A belt idler turns on two ball bearings (5 mm bore, 11 mm outside, inner ring 6.9 mm across) on a fixed 5 mm axle, and a small distance piece has to sit between the lower bearing and the flat block that the axle is screwed into. The bearing lies 1 mm inside the idler's end, and that end must run 0.3 to 0.7 mm above the block to keep the belt in line with its driving pulley. The axle clamps the stack with up to 1 kN, the idler turns at up to 500 rpm, and 1,200 pieces are needed a year.

The piece may touch only the inner ring; an ordinary M5 washer, 10 mm across, would rub on the turning outer ring. So it is a small collar of 6.8 mm outside diameter, just under the inner ring's 6.9.

The bearing is recessed 1 mm and the idler should run about 0.5 mm above the block, which makes the collar 1.5 mm long. Its 5.1 mm bore slips over the axle with 0.1 mm of play.

The ring's area is 15.9 mm², so 1 kN presses it with 63 MPa, which brass bears. I turn it from C360 bar: drilled, turned and parted off in one chucking, with clean faces and no further finish.

The part in build123d (millimetres):

```python
"""Idler collar."""

from functools import cache
from build123d import *

UP = (0, 0, 1)
DOWN = (0, 0, -1)
LOW = (Align.CENTER, Align.CENTER, Align.MIN)
HIGH = (Align.CENTER, Align.CENTER, Align.MAX)
IDLER_LOW = 1.5
SPACER_D = 6.8


def facing(points, way):
    return [Location(Plane(p, z_dir=way)) for p in points]


def boss(points, way, d, height):
    with Locations(*facing(points, way)):
        Cylinder(d / 2, height, align=LOW)


def drill(points, way, d, depth):
    """Holes into the face that looks this way."""
    with Locations(*facing(points, way)):
        Cylinder(d / 2, depth, align=HIGH, mode=Mode.SUBTRACT)


def ring(outside, bore, height):
    with BuildPart() as part:
        boss([(0, 0, 0)], UP, outside, height)
        drill([(0, 0, 0)], DOWN, bore, height)
    return part.part


SPACER_BORE = 5.1


@cache
def make_idler_collar():
    return ring(SPACER_D, SPACER_BORE, IDLER_LOW)


result = make_idler_collar()
```
